The body links a union's flat face to a PFA tube joint. Heights are from that face.

- Below: PVC face, 25 mm bore, O-ring between 28.6 and 38 mm.
- Ring nut: ledge lands at 10, hole 46.4, recess 56.
- Click ring: bore 39.3, stands at 20.5. Its catches reach in to 38.2 across at 27.5 to 29. Its key is a 9.7 mm round centred 24.7 off the axis, 2.5 deep, 45° from the spanner flats.
- Tube nut: M39 × 2, rim stops at 29, inner nose at 51.5.
- Sleeve: 30.4 mm collar lands at 35.5. Below it, a tongue 1.7 thick and 3.5 long on a 26.3 mean diameter, and a conical lip, 0.8 high, at the bore. Above, a 20° slope reaches 29.6 across at 47.6, under 1.4 mm of tube.
- Spanner: 41, from 16 up. The click ring has flats above the body's, 41.2 across, and its arms overhang them from 24.7.
- 0.5 MPa, 1,700 N clamp, 0 to 50 °C, pure water and dilute chemicals.
- Bore at least 22. Moulded fluoropolymer: 7 mm thick at most.
- 5,000 a year.

Pure water and dilute chemicals point to a fluoropolymer, but the flange is 10 mm thick and the neck nearly 12, too much to mould without voids. So I turn it from sintered PTFE, with port, groove and seat in one chucking so that they run true.

The groove is 1.5 mm wide, 0.2 less than the tongue, which therefore seals on both walls. It is 4 deep, so the tongue never bottoms. That leaves 1.3 mm of wall beside the 22.2 bore, with a 0.9 bevel for the lip. The port is 30.6 wide and opens at 20° to 32.8, which leaves 1.2 mm for the tube's 1.4.

Outside, a 39 mm seat centres the click ring. Above it a relief, 36.2 across and 4 high, gives its catches an edge to hold and the threading tool room to run out. The flange is 55 across. Flats and a 10 mm key notch, 2.8 deep, are milled last.

The model, in OpenSCAD:

```openscad
// Body.

$fn = 96;

TUBE_OD = 25.4;  // 1 inch PFA tube
TUBE_ID = 22.2;
ORIFICE_D = 25;
FLANGE_D = 55;
FLANGE_H = 10;
BODY_H = 48.5;
BODY_EDGE = 1;
INLET_H = 5;
NECK_D = 46;
NECK_TOP = 20.5;
NECK_CHAMFER = 0.6;
FLATS = 41;  // spanner size 41, ISO 272; with the click ring's flats they take a jaw 8 thick
FLATS_Z = 16;
SEAT_H = 5;  // centres the click ring and backs its arms
NOTCH_D = 10;  // takes the click ring's key
NOTCH_R = 24.7;
NOTCH_ANGLE = 135;
NOTCH_DEPTH = 2.8;
NUT_THREAD_D = 39;
RELIEF_D = 36.2;
RELIEF_W = 4;
PORT_D = 30.6;
PORT_Z = 35.5;  // its floor stops the sleeve's collar
GROOVE_D = 26.3;  // mean diameter
GROOVE_W = 1.5;
GROOVE_DEPTH = 4;
BEVEL = 0.9;
BULGE_D = 29.6;
FRONT_RAMP = 20;
TUBE_WALL = (TUBE_OD - TUBE_ID) / 2;
RAMP = tan(FRONT_RAMP);
MOUTH_D = BULGE_D + 2 * TUBE_WALL;  // the cone below it seats the tube on the bulge's front ramp
MOUTH_Z = BODY_H - (MOUTH_D - PORT_D) / 2 / RAMP;
SEAT_TOP = NECK_TOP + SEAT_H;
THREAD_LEAD = (NUT_THREAD_D - RELIEF_D) / 2;
eps = 0.01;

// Radius and height of the body's corners, from the flange up to the port's rim.
function body_outside() =
    let (thread = NUT_THREAD_D / 2, neck = NECK_D / 2, flange = FLANGE_D / 2)
    [
        [flange, FLANGE_H - BODY_EDGE],
        [flange - BODY_EDGE, FLANGE_H],
        [neck, FLANGE_H],
        [neck, NECK_TOP - NECK_CHAMFER],
        [neck - NECK_CHAMFER, NECK_TOP],
        [thread, NECK_TOP],
        [thread, BODY_H - THREAD_LEAD],
        [RELIEF_D / 2, BODY_H]
    ];

// The same inside, downwards: conical mouth, port, floor and the bevel that seats the sleeve's lip.
function body_port() = [
    [MOUTH_D / 2, BODY_H],
    [PORT_D / 2, MOUTH_Z],
    [PORT_D / 2, PORT_Z],
    [TUBE_ID / 2 + BEVEL, PORT_Z],
    [TUBE_ID / 2, PORT_Z - BEVEL]
];

module body_profile() {
    difference() {
        polygon(concat(
            body_port(),
            [
                [TUBE_ID / 2, INLET_H],
                [ORIFICE_D / 2, 0],
                [FLANGE_D / 2 - BODY_EDGE, 0],
                [FLANGE_D / 2, BODY_EDGE]
            ],
            body_outside()
        ));

        // thread relief
        translate([RELIEF_D / 2, SEAT_TOP])
            square(RELIEF_W);

        // groove for the sleeve's tongue
        translate([(GROOVE_D - GROOVE_W) / 2, PORT_Z - GROOVE_DEPTH])
            square([GROOVE_W, GROOVE_DEPTH + eps]);
    }
}

module body() {
    difference() {
        rotate_extrude()
            body_profile();

        // spanner flats
        for (a = [0, 180])
            rotate([0, 0, a])
                translate([-FLANGE_D / 2, FLATS / 2, FLATS_Z])
                    cube([FLANGE_D, FLANGE_D / 2, NECK_TOP - FLATS_Z + eps]);

        // key notch
        rotate([0, 0, NOTCH_ANGLE])
            translate([NOTCH_R, 0, NECK_TOP - NOTCH_DEPTH])
                cylinder(d = NOTCH_D, h = NOTCH_DEPTH + eps);
    }
}

body();
```
